On wet, dusty machines a bearing's rubber seal needs a shield that turns with the shaft and throws dirt off. The shield sits on the inner ring, a ground 109.4 mm cylinder, and has only that to hold on to; it goes on from the ring's end. From the plane of the balls, the still outer ring ends at 19 mm and has a 145 mm bore, widening to 146.8 mm over its last 1.6 mm. The seal inside that bore rises to 17.6 mm near a diameter of 128 mm, to 17.7 mm beside the inner ring, and to 15.6 mm near 142 mm. Screw holes in the inner ring begin at 35 mm. Speed is up to 1,000 rpm, and each bearing takes two, so 24,000 a year.

A thin disc with a collar and a turned-down rim does the job in one piece, so I press it from 0.91 mm DC01 strip and blacken it.

The collar's bore is 109.3 mm, 0.1 mm under the cylinder. That stretches it by 0.1 / 109.3, or about 190 MPa of hoop stress, and this grip alone holds it. The collar ends at 24.5 mm, well short of the screw holes, with about 3 mm of straight bore beyond the bend.

The rim is 143.6 mm across and reaches down to 16.8 mm, 2.2 mm inside the outer ring's face. Dirt has to pass a 0.7 mm gap there. The disc's underside lies at 18.8 mm, 1.1 mm above the highest point of the seal. Inside bend radii are 1.8 mm, about two thicknesses.

CAD program (CadQuery, mm):

```python
"""Slinger."""

import cadquery as cq

LAND_D = 109.4
SLINGER_T, SLINGER_D, SLINGER_BORE, SLINGER_BEND = 0.91, 143.6, LAND_D - 0.1, 1.8
SKIRT_Z, SLINGER_Z, COLLAR_Z = 16.8, 19.7, 24.5  # pressed on by a stepped sleeve that bottoms on the inner ring's end

bore, rim, under = SLINGER_BORE / 2, SLINGER_D / 2, SLINGER_Z - SLINGER_T
outer_bend = SLINGER_BEND + SLINGER_T

result = (
    cq.Workplane("XZ")
    .moveTo(bore, COLLAR_Z)
    .lineTo(bore, under + outer_bend)
    .tangentArcPoint((bore + outer_bend, under), relative=False)
    .lineTo(rim - outer_bend, under)
    .tangentArcPoint((rim - SLINGER_T, under - SLINGER_BEND), relative=False)
    .lineTo(rim - SLINGER_T, SKIRT_Z)
    .lineTo(rim, SKIRT_Z)
    .lineTo(rim, SLINGER_Z - outer_bend)
    .tangentArcPoint((rim - outer_bend, SLINGER_Z), relative=False)
    .lineTo(bore + outer_bend, SLINGER_Z)
    .tangentArcPoint((bore + SLINGER_T, SLINGER_Z + SLINGER_BEND), relative=False)
    .lineTo(bore + SLINGER_T, COLLAR_Z)
    .close()
    .revolve(360, (0, 0, 0), (0, 1, 0))
)
```
